The left half of a walking toy's body, 60,000 a year, joins a right half and carries 0.67 N; coordinates are from the idler's axis, x rearward, y up, z outward from the middle plane. Two 4.2 mm crankshafts at x ±20.8 have 6.4 mm collars facing out at z 23.4 and cranks from z 26.4, and a 3 mm thick idler with a 3.0 mm bore runs at z −7.2 to −4.2. A rider drops in from above: its 30.4 mm wheel, 7 mm wide, centres on y 17.6, and its hip dome (a sphere of 13.6 mm radius, top at z 14.1) has a level groove there, 2 wide and 0.8 deep. Also to be held are a wing on two 2.2 mm peg holes at (−30, 0) and (−13.3, 6.8), seated at z 17.8; a bumper's 3.6 × 2 mm lug at (−26, 5.7); and a clip-on arm on a 4.2 mm bar at (32.7, 11.4), its angle set by a key in its 3.9 mm mouth, which faces forward and 20 degrees up.

I make it a hollow ABS tray, open to the middle, with walls of about 1.3 mm, so one core forms nearly everything inside.

The cranks run well outside the wing, so two hollow bosses carry the bearings out to z 26.2. Each bearing is 2.6 mm long with a 4.4 mm bore. Its flat inner floor takes the shaft's collar, so the shafts stand upright while the right half goes on.

The idler's pin doubles as a cross member and ends in the right half. It has to pass under the rider's wheel, whose teeth come down to y 2.4, so it is only 4.2 mm thick at its root and clears them by about 0.4. It steps to 2.8 mm for the idler.

A curved tongue, 19 mm wide, rises to the hip. Its ridge enters the groove by 0.6: flat on top to carry the rider, ramped at 45 degrees below to release it. The rear bar ends in a ribbed peg for the other half.

The part in FreeCAD (millimetres):

```python
"""Left walker frame. Helio is the rider, and the belly wheel is the rider's wheel."""

import FreeCAD as App
import Part
from FreeCAD import Vector
from math import atan2, copysign, cos, degrees, hypot, radians, sin, sqrt, tan

WALL = 1.3
DRAFT = 1  # degrees, on walls
PIN_DRAFT = 0.6  # degrees, on pins, bores and teeth
NO_DRAFT = 3  # faces no taller than this, and fits and bearings, stay square
TIGHT = 0.1  # a press fit is this much larger than its hole: small ones on four crush ribs only
RIB_WIDTH, RIB_ROOM = 0.3, 0.16  # a crush rib, and the clearance between the ribs
PLAY = 0.2  # running clearance
LEAD_IN = 0.3
SEAM_WIDTH, SEAM_DEPTH = 0.6, 0.25  # moulded panel lines
COARSE = 0.8
BELLY_RING_TEETH = 18
CRANK_TEETH = 26


def polar(radius, angle, about=(0, 0)):
    return about[0] + radius * cos(radians(angle)), about[1] + radius * sin(radians(angle))


def centres(module, teeth, other):
    """The distance between the axes of two gears."""
    return module * (teeth + other) / 2


def cap_radius(radius, height):
    """The radius of the sphere whose cap has that base radius and height."""
    return (radius**2 + height**2) / (2 * height)


HIP_DOME_R = 8
HIP_DOME_FOOT = 11.5
HIP_TOP = 14.1
HIP_SPHERE = cap_radius(HIP_DOME_R, HIP_TOP - HIP_DOME_FOOT)
GROOVE_WIDTH = 2
PEG = 2.2
POST_D = 4.4
TAIL_BAR = 4.2
TAIL_KEY, TAIL_KEY_ANGLE = 3.7, 160  # the rear bar's key: it lies in the clip-on arm's mouth and sets the arm's angle
GEAR_PITCH = centres(COARSE, CRANK_TEETH, CRANK_TEETH)
SEAT_HEIGHT = centres(COARSE, BELLY_RING_TEETH, CRANK_TEETH)  # of the belly wheel, over the idler
GEAR_FACES = (-7.2, -4.2)
AXLE_D = 4.2
BEARING_LENGTH = 2.6
SLIM_PIN = (4.2, 2.8, 2, 3)
CRADLE_HALF, CRADLE_IN, CRADLE_OUT, CRADLE_ABOVE, CRADLE_CATCH = 9.5, 11.9, 15.9, 2.6, 0.6
WALKER_RIM, WALKER_FACE, WALKER_BOSS_TOP, WALKER_BOSS_D = 12.4, 17.4, 26.2, 12
WALKER_OUTLINE = [(-33, -5.4, 7), (31.4, -5.4, 7), (31.4, 6, 6), (15.5, 14.2, 6), (-15.5, 14.2, 6), (-33, 6.4, 6)]
WALKER_SEAMS = [[(-5.6, -3), (-7.2, 1.3), (-13.8, 1.3)], [(-0.6, 5.6), (-1.2, 11.6)]]
WALKER_VENTS, VENT_LENGTH, VENT_PITCH = (9.2, 1.6), 4.6, 1.2
WALKER_BAR_AT, WALKER_KNOB_D, WALKER_KNOB_TOP = (32.7, 11.4), 9.2, 21
BUMPER_PEG = (3.6, 2, (-26, 5.7))
WING_ANGLE = 27
WING_POSTS = [(-8.2, 4.2), (9.8, 2.6)]


def linked(runs):
    """A closed outline of arcs, each given by three points, with lines between them."""
    edges = []
    for k, run in enumerate(runs):
        edges += [Part.LineSegment(runs[k - 1][2], run[0]).toShape(), Part.Arc(*run).toShape()]
    return Part.Wire(edges)


def bow(d, start, end, about=(0, 0)):
    """For linked: an arc between two angles."""
    return [Vector(*polar(d / 2, angle, about)) for angle in (start, (start + end) / 2, end)]


def contour(points, inset=0):
    """A closed convex outline of (x, y, corner radius) points, moved inward by inset."""
    spots = [Vector(x, y, 0) for x, y, _ in points]
    runs = []
    for k, spot in enumerate(spots):
        back = (spots[k - 1] - spot).normalize()
        ahead = (spots[(k + 1) % len(spots)] - spot).normalize()
        inward = (back + ahead).normalize()
        half = back.getAngle(ahead) / 2
        radius = points[k][2] - inset
        corner = spot + inward * (inset / sin(half))
        leg = radius / tan(half)
        runs.append([corner + back * leg, corner + inward * (radius / sin(half) - radius), corner + ahead * leg])
    return linked(runs)


def rectangle(x0, x1, y0, y1):
    return Part.makePolygon([Vector(x0, y0, 0), Vector(x1, y0, 0), Vector(x1, y1, 0), Vector(x0, y1, 0), Vector(x0, y0, 0)])


def oblong(length, width, at=(0, 0), angle=0):
    """A slot with round ends, by its overall length."""
    a, b = polar((length - width) / 2, angle, at), polar((width - length) / 2, angle, at)
    return linked([bow(width, angle - 90, angle + 90, a), bow(width, angle + 90, angle + 270, b)])


def prism(outline, base, top, upper=None):
    """The outline, extruded from the level base up to the level top, or drafted to the upper outline there."""
    lower = outline.translated(Vector(0, 0, base))
    if upper is None:
        return Part.Face(lower).extrude(Vector(0, 0, top - base))
    return Part.makeLoft([lower, upper.translated(Vector(0, 0, top))], True, True)


def rounded_prism(points, base, top, radius, inset=0):
    """A drafted prism whose far edge is rounded."""
    narrowing = (top - base) * tan(radians(DRAFT))
    solid = prism(contour(points, inset), base, top, contour(points, inset + narrowing))
    return solid.makeFillet(radius, [e for e in solid.Edges if e.CenterOfMass.z > top - 0.01])


def pin(d, base, top, lead=0, draft=PIN_DRAFT):
    """A round pin, d across at the level base, with draft and a lead-in at its tip."""
    length, way = abs(top - base) - lead, Vector(0, 0, copysign(1, top - base))
    foot = Vector(0, 0, base)
    tip = d / 2 - length * tan(radians(draft))
    if draft:
        shaft = Part.makeCone(d / 2, tip, length, foot, way)
    else:
        shaft = Part.makeCylinder(d / 2, length, foot, way)
    if lead:
        shaft = shaft.fuse(Part.makeCone(tip, tip - lead, lead, foot + way * length, way))
    return shaft


def ribbed_outline(body, crest, stretch=0):
    """A circle, or a slot that much longer, with four crush ribs whose crests lie on the diameter crest."""
    land, foot, runs = degrees(RIB_WIDTH / crest), degrees((RIB_WIDTH + RIB_ROOM) / body), []
    for turn in (0, 180):
        here, there = polar(stretch / 2, turn), polar(-stretch / 2, turn)
        runs += [
            bow(crest, turn - 45 - land, turn - 45 + land, here),
            bow(body, turn - 45 + foot, turn + 45 - foot, here),
            bow(crest, turn + 45 - land, turn + 45 + land, here),
        ]
        if stretch:
            runs += [bow(body, turn + 45 + foot, turn + 90, here), bow(body, turn + 90, turn + 135 - foot, there)]
        else:
            runs.append(bow(body, turn + 45 + foot, turn + 135 - foot))
    return linked(runs)


def ribbed_pin(hole, base, top, lead=LEAD_IN):
    """A pin that grips in a plain hole of that size, from the level base down to the level top."""
    ribs = prism(ribbed_outline(hole - RIB_ROOM, hole + TIGHT), top, base)
    return ribs.common(pin(hole + 2 * TIGHT, base, top, lead + TIGHT, 0))


def seam(face, start, end):
    """A panel line between two points, in the level face."""
    (x0, y0), (x1, y1) = start, end
    line = oblong(hypot(x1 - x0, y1 - y0) + SEAM_WIDTH, SEAM_WIDTH, ((x0 + x1) / 2, (y0 + y1) / 2), degrees(atan2(y1 - y0, x1 - x0)))
    return prism(line, face - SEAM_DEPTH, face)


def tail_bar(length):
    """Half of the bar that the support arm clips on; its key lies in the clip's mouth."""
    reach, half, grown = TAIL_BAR / 2 + 0.9, TAIL_KEY / 2, length * tan(radians(PIN_DRAFT))
    key = prism(rectangle(0, reach, -half, half), 0, length, rectangle(-grown, reach + grown, -half - grown, half + grown))
    return [pin(TAIL_BAR, 0, length, draft=-PIN_DRAFT), key.rotated(Vector(0, 0, 0), Vector(0, 0, 1), TAIL_KEY_ANGLE)]


def cradle_ridge(height):
    """The section of a cradle's ridge, from below: a 45 degree ramp that lets Helio out, and a flat top that carries it."""
    clear, crest, top = HIP_SPHERE + PLAY, HIP_SPHERE - CRADLE_CATCH, height + GROOVE_WIDTH / 2 - 0.05
    foot = height - GROOVE_WIDTH / 2 - 0.1
    return [(clear, foot), (crest, foot + clear - crest), (crest, top), (clear, top)]


def cradle_hollow(height):
    """The room that Helio's hip dome takes on its way down into a cradle, with a groove that leaves the cradle's ridge."""
    clear, floor, axis = HIP_SPHERE + PLAY, height - HIP_DOME_R - 0.4, HIP_TOP - HIP_SPHERE
    profile = [(0, floor), (clear - 2.4, floor), (clear, height - 3.4), *cradle_ridge(height), (clear, height + 4), (0, height + 4), (0, floor)]
    face = Part.Face(Part.makePolygon([Vector(0, y, axis - r) for r, y in profile]))
    return face.revolve(Vector(0, 0, axis), Vector(0, 1, 0), 360)


def cradle(foot, height):
    """A curved tongue from the level foot up to Helio's hip; its ridge clicks into the hip's groove at height."""
    a, b = Vector(-CRADLE_HALF, foot, CRADLE_IN), Vector(CRADLE_HALF, foot, CRADLE_IN)
    c, d = Vector(CRADLE_HALF - 0.1, foot, CRADLE_OUT - 1.9), Vector(-CRADLE_HALF + 0.1, foot, CRADLE_OUT - 1.9)
    plan = Part.Wire([
        Part.LineSegment(a, b).toShape(),
        Part.LineSegment(b, c).toShape(),
        Part.Arc(c, Vector(0, foot, CRADLE_OUT), d).toShape(),
        Part.LineSegment(d, a).toShape(),
    ])
    side = Part.makePolygon([
        Vector(-20, foot, CRADLE_IN - 1),
        Vector(-20, height + CRADLE_ABOVE + 0.1, CRADLE_IN - 1),
        Vector(-20, height + CRADLE_ABOVE, CRADLE_OUT + 1),
        Vector(-20, foot, CRADLE_OUT + 1),
        Vector(-20, foot, CRADLE_IN - 1),
    ])
    tongue = Part.Face(plan).extrude(Vector(0, height + CRADLE_ABOVE + 1 - foot, 0))
    return tongue.common(Part.Face(side).extrude(Vector(40, 0, 0)))


def bearing(mouth, top, hollow, draft):
    """The inside of a crankshaft's bearing boss: a flat floor for the shaft's collar."""
    floor, d = top - BEARING_LENGTH, AXLE_D + PLAY
    return [
        Part.makeCylinder(d / 2, BEARING_LENGTH, Vector(0, 0, floor)),
        pin(hollow, mouth, floor, draft=draft),
        Part.makeCone(d / 2 + LEAD_IN, d / 2, LEAD_IN, Vector(0, 0, floor)),
    ]


def knob_pocket(mouth, floor):
    """A quarter of the knob's hollow, narrowing towards its floor."""
    radius, depth = WALKER_KNOB_D / 2 - 1.3, mouth - floor
    x, y = polar(radius, 9)
    x, y = 2 * x - 0.5, 2 * y - 0.5
    half = radians(45) - atan2(y - 0.5, x - 0.5)
    shift = depth * tan(radians(DRAFT)) / sin(half) / sqrt(2)
    corner = Vector(0.5, 0.5, mouth)
    wedge = Part.Face(Part.makePolygon([corner, Vector(x, y, mouth), Vector(7, 7, mouth), Vector(y, x, mouth), corner]))
    return wedge.extrude(Vector(shift, shift, -depth)).common(pin(2 * radius, mouth, floor, draft=DRAFT))


inside = WALKER_FACE - WALL - 0.1
shafts = [Vector(s * GEAR_PITCH, 0, 0) for s in (1, -1)]

part = rounded_prism(WALKER_OUTLINE, WALKER_RIM, WALKER_FACE, 2)
for at in shafts:
    part = part.fuse(pin(WALKER_BOSS_D + 0.6, WALKER_RIM, WALKER_BOSS_TOP, 0.8, 2.5 * DRAFT).translated(at))
neck = oblong(7, 4.4, polar(6.2, 225, WALKER_BAR_AT), 45)  # the neck of the rear knob
part = part.fuse(prism(neck, WALKER_RIM, WALKER_RIM + NO_DRAFT))
part = part.cut(rounded_prism(WALKER_OUTLINE, WALKER_RIM, inside, 0.8, WALL))

part = part.fuse(cradle(13, SEAT_HEIGHT))
part = part.cut(cradle_hollow(SEAT_HEIGHT))

for at in shafts:
    for tool in bearing(WALKER_RIM, WALKER_BOSS_TOP, WALKER_BOSS_D - 2.2, 2.5 * DRAFT):
        part = part.cut(tool.translated(at))

# The idler's axle and cross member in one: a stepped pin, pressed into a boss on the right frame
foot, journal, core, depth = SLIM_PIN
step, seat = GEAR_FACES[1] + PLAY, GEAR_FACES[0] - PLAY
part = part.fuse(pin(foot, inside, step, draft=PIN_DRAFT * 0.9))
part = part.fuse(pin(journal, step, seat - depth + PLAY, LEAD_IN))
part = part.cut(pin(core, inside + WALL + 2, inside - 3))

for line in WALKER_SEAMS:
    for start, end in zip(line, line[1:]):
        part = part.cut(seam(WALKER_FACE, start, end))
# Three short grooves, one above the other
x, y = WALKER_VENTS
for k in (-1, 0, 1):
    level = y + k * VENT_PITCH
    part = part.cut(seam(WALKER_FACE, (x - VENT_LENGTH / 2, level), (x + VENT_LENGTH / 2, level)))

bar_at = Vector(*WALKER_BAR_AT)
part = part.fuse(pin(WALKER_KNOB_D, WALKER_RIM, WALKER_KNOB_TOP, 0.8, DRAFT).translated(bar_at))
for piece in tail_bar(WALKER_RIM):
    part = part.fuse(piece.translated(bar_at))
for turn in (0, 90, 180, 270):
    hollow = knob_pocket(WALKER_KNOB_TOP, WALKER_RIM + WALL).rotated(Vector(0, 0, 0), Vector(0, 0, 1), turn)
    part = part.cut(hollow.translated(bar_at))
# Where the posts of two halves meet at Z = 0: the left one ends in a peg, the right one in its hole
part = part.fuse(ribbed_pin(PEG, 0, PLAY - NO_DRAFT).translated(bar_at))

length, width, at = BUMPER_PEG
narrowing = 2 * (inside + 0.3 - WALKER_RIM) * tan(radians(DRAFT))
part = part.fuse(prism(oblong(length + 3 - narrowing, width + 3 - narrowing, at), WALKER_RIM, inside + 0.3, oblong(length + 3, width + 3, at)))
grip = prism(ribbed_outline(width + RIB_ROOM, width - TIGHT, length - width), WALKER_RIM, WALKER_RIM + NO_DRAFT)
part = part.cut(grip.translated(Vector(*at)))

posts = [Vector(*polar(hypot(*p), WING_ANGLE + degrees(atan2(p[1], p[0])), (-GEAR_PITCH, 0))) for p in WING_POSTS]
for at in posts:
    part = part.fuse(Part.makeCylinder(POST_D / 2, WALKER_FACE + 0.4 - (inside + 0.2), at + Vector(0, 0, inside + 0.2)))
for at in posts:
    part = part.cut(Part.makeCylinder(PEG / 2, WALKER_FACE + 0.4 - (inside - 0.6), at + Vector(0, 0, inside - 0.6)))

result = part.removeSplitter()
Part.show(result)
```
